A duplex roller chain drives the auger of an underwater dredger and must run in grease, shut off from water and grit. The chain runs on the outside of a flat steel plate, round two shafts 236.6 mm apart. It reaches 61 mm from each shaft's axis, and shaft ends stand up to 59 mm above the plate. Midway between the shafts a tensioner's shoe bends the chain's slack run inward; it reaches 60 mm from the line between the shafts and stands 58 mm above the plate. The plate offers a flat sealing border out to 85 mm from each axis, with a 2 mm rubber gasket pressed to 1.6 mm. The cover works at 20 m depth, where the water presses with 2 bar, and gets knocked by stones. It should stand out less than 90 mm, and grease must be topped up without taking it off. We need 40 a year.

A deep, rounded cover with a sealing flange suits sand casting in A356: one simple pattern, and no welds that could leak. Walls taper by 2° inside and out, so the hollow moulds without a core.

The body is 70 mm deep and 70 mm in radius round each shaft, with 5 mm walls. Allowing for the taper, the chain clears the inside by about 2 mm, the tensioner's shoe by about 3 mm, and the longest shaft end by about 7 mm. That is close for a casting, so the first ones must be measured.

Water pressure decides the wall. The flat top is about 125 mm wide inside, and 0.5 × 0.2 × (125/5)² gives 63 MPa at its edge, below this alloy's yield even as cast. The pressure also pushes the cover onto its gasket.

The flange is 8 mm thick and faced. Twelve M6 holes, some 78 mm apart, spread the load on the rubber. A tapped hole at one end takes a grease nipple. The outside is painted.

CAD program (build123d, mm):

```python
"""Chain case.

z = 0 is the flange's face, which lies 1.6 mm off the plate on the pressed gasket; z points away from the plate.
The origin is on the auger shaft's axis, and x runs to the other shaft's.
"""

import math
from build123d import *

SIDES = (-1, 1)
CLEAR = {3: 3.4, 5: 5.5, 6: 6.6, 8: 9, 10: 11, 12: 13.5, 14: 15.5, 16: 17.5}  # ISO 273 clearance holes
CHAIN_PITCH = 19.05
CHAIN_TEETH = 17
CHAIN_LINKS = 42
CHAIN_R = CHAIN_PITCH / 2 / math.sin(math.pi / CHAIN_TEETH)
SHOE_R, SHOE_WRAP = 60, math.radians(10)  # the slack run bends by twice this angle round the tensioner's shoe
CHAIN_SPAN = ((CHAIN_LINKS - CHAIN_TEETH) * CHAIN_PITCH - SHOE_WRAP * (CHAIN_TEETH * CHAIN_PITCH / math.pi + 2 * SHOE_R) + 2 * (CHAIN_R + SHOE_R) * math.tan(SHOE_WRAP)) / (1 + 1 / math.cos(SHOE_WRAP))
CASE_R = 70
CASE_H = 70
CASE_WALL = 5
CASE_EDGE = 14
CASE_FLANGE_R = 85
CASE_FLANGE_T = 8
CASE_SCREW_R = 78
DRAFT = 2
GREASE_Z = 22


def polar(r, angle, centre=(0, 0)):
    return centre[0] + r * math.cos(math.radians(angle)), centre[1] + r * math.sin(math.radians(angle))


CASE_SCREWS = [polar(CASE_SCREW_R, a) for a in (90, 150, 210, 270)] + [polar(CASE_SCREW_R, a, (CHAIN_SPAN, 0)) for a in (-90, -30, 30, 90)] + [(CHAIN_SPAN * k / 3, s * CASE_SCREW_R) for k in (1, 2) for s in SIDES]
X, Y, Z = Vector(1, 0, 0), Vector(0, 1, 0), Vector(0, 0, 1)
CUT = Mode.SUBTRACT


def at(origin, z=Z, x=None):
    """A place with its z, and if given its x, along these ways."""
    z = Vector(z).normalized()
    return Plane(origin=origin, z_dir=z, x_dir=x or (Y if abs(z.X) > 0.9 else X)).location


def rod(d, start, way, length, mode=Mode.ADD):
    """A round boss, or with CUT a hole."""
    with Locations(at(start, way)):
        Cylinder(d / 2, length, align=(Align.CENTER, Align.CENTER, Align.MIN), mode=mode)


def holes(d, points, z0, z1):
    with Locations(*[(x, y, min(z0, z1)) for x, y in points]):
        Cylinder(d / 2, abs(z1 - z0), align=(Align.CENTER, Align.CENTER, Align.MIN), mode=CUT)


def wrapped(circles):
    """The outline drawn tight round circles (centre, radius), listed anticlockwise."""
    ways = [math.degrees(math.atan2(b[1] - a[1], b[0] - a[0]) - math.acos((r - s) / math.dist(a, b))) for (a, r), (b, s) in zip(circles, circles[1:] + circles[:1])]
    with BuildSketch() as outline:
        with BuildLine():
            for k, ((a, r), (b, s)) in enumerate(zip(circles, circles[1:] + circles[:1])):
                CenterArc(a, r, ways[k - 1], (ways[k] - ways[k - 1]) % 360)
                Line(polar(r, ways[k], a), polar(s, ways[k], b))
        make_face()
    return outline.sketch


def drafted(outline, height, edge=0):
    """A cast body on an outline: drawn in toward its top, and rounded there."""
    with BuildPart() as body:
        extrude(outline, height, dir=Z)
        draft(body.faces().filter_by(lambda f: abs(f.normal_at().Z) < 0.1), Plane.XY, DRAFT)
        if edge:
            fillet(body.edges().group_by(Axis.Z)[-1], edge)
    return body.part


def case_outline(r):
    return wrapped([((0, 0), r), ((CHAIN_SPAN, 0), r)])


def chain_case_room():
    return drafted(case_outline(CASE_R - CASE_WALL), CASE_H - CASE_WALL, CASE_EDGE - CASE_WALL)


def chain_case_outside():
    with BuildPart() as case:
        add(drafted(case_outline(CASE_FLANGE_R), CASE_FLANGE_T))
        add(drafted(case_outline(CASE_R), CASE_H, CASE_EDGE))
        fillet([e for e in case.edges() if abs(e.center().Z - CASE_FLANGE_T) < 0.01 and abs(e.center().Y) < CASE_R and -CASE_R < e.center().X < CHAIN_SPAN + CASE_R], 3)
    return case.part


with BuildPart() as case:
    add(chain_case_outside())
    add(chain_case_room(), mode=CUT)
    holes(CLEAR[6], CASE_SCREWS, 0, CASE_FLANGE_T)
    rod(6, (CHAIN_SPAN + CASE_R + 1, 0, GREASE_Z), -X, 2 * CASE_WALL, CUT)  # grease nipple

result = case.part
```
